Keeps an oil duct open inside a transformer's low-voltage coil, and props the coil from within.

- Datum: the limb's axis and the coil's lower end. A paper cylinder of 161 mm outside radius stands inside; the coil is wound over this part, at 168.5 mm radius.
- The coil is 626 mm high. Halfway through its build it has a duct with 16 strips, 12 mm wide, every 22.5 degrees from 0.
- Wedges back the cylinder from the core every 45 degrees from 0.
- A short circuit squeezes the coil inward, with an estimated 30 MPa of hoop stress.
- End rings press the coil from both ends. It shrinks by an estimated 3.4 mm at most as it dries, and the rings must still bear on copper.
- Oil rises through the duct at up to 90 °C.
- Three to a transformer, 450 a year.

The duct has to pass oil and still prop the coil against inward buckling. Sixteen pressboard strips do both. Each is 12 mm wide and stands at the same angle as a strip in the coil's own duct, so the outer layers push straight through to the cylinder. Every second strip has a wedge and the core's steel behind it.

Together the strips cover 16 x 12 = 192 mm of the coil's 1,059 mm inner circumference, about 18%. The rest stays open to oil.

The strips are glued on a sheet of kraft paper 0.5 mm thick, which fixes their spacing. The sheet is wrapped once round the cylinder in the winding machine, and the coil is wound directly over it. With the paper the strips fill the full 7.5 mm, and 7 mm stays free between them.

The ladder is 614 mm long, 6 mm short of the coil at each end. That exceeds the shrinkage, so the end rings never land on it.

The part in CadQuery (millimetres):

```python
"""Inner ladder. Its lower end is on z = 0, which lies 6 mm above the coil's lower end."""

import cadquery as cq

DISCS, DISC_H, DISC_DUCT, TAP_BREAK = 14, 18, 4, 18  # double discs in each half of an HV coil; the tap switch bridges the break between the halves
DISC_PITCH = DISC_H + DISC_DUCT
HALF_H = DISCS * DISC_PITCH - DISC_DUCT
COIL_H = 2 * HALF_H + TAP_BREAK
STICKS = 16
PRESS_ROOM = 6
STICK_L = COIL_H - 2 * PRESS_ROOM
FORMER_R = 158
FORMER_T = 3
INNER_DUCT = 7.5
STICK_W = 12
LADDER_PAPER = 0.5
LV_R = FORMER_R + FORMER_T + INNER_DUCT
inside = LV_R - INNER_DUCT
duct = INNER_DUCT
start = 0

result = (
    cq.Workplane("XY")
    .polarArray(inside, start, 360, STICKS)
    .rect(3 * duct, STICK_W)
    .extrude(STICK_L)
    .intersect(cq.Workplane("XY").circle(inside + duct).extrude(STICK_L))
    .union(cq.Workplane("XY").circle(inside + LADDER_PAPER).extrude(STICK_L))
    .cut(cq.Workplane("XY").circle(inside).extrude(STICK_L))
)
```
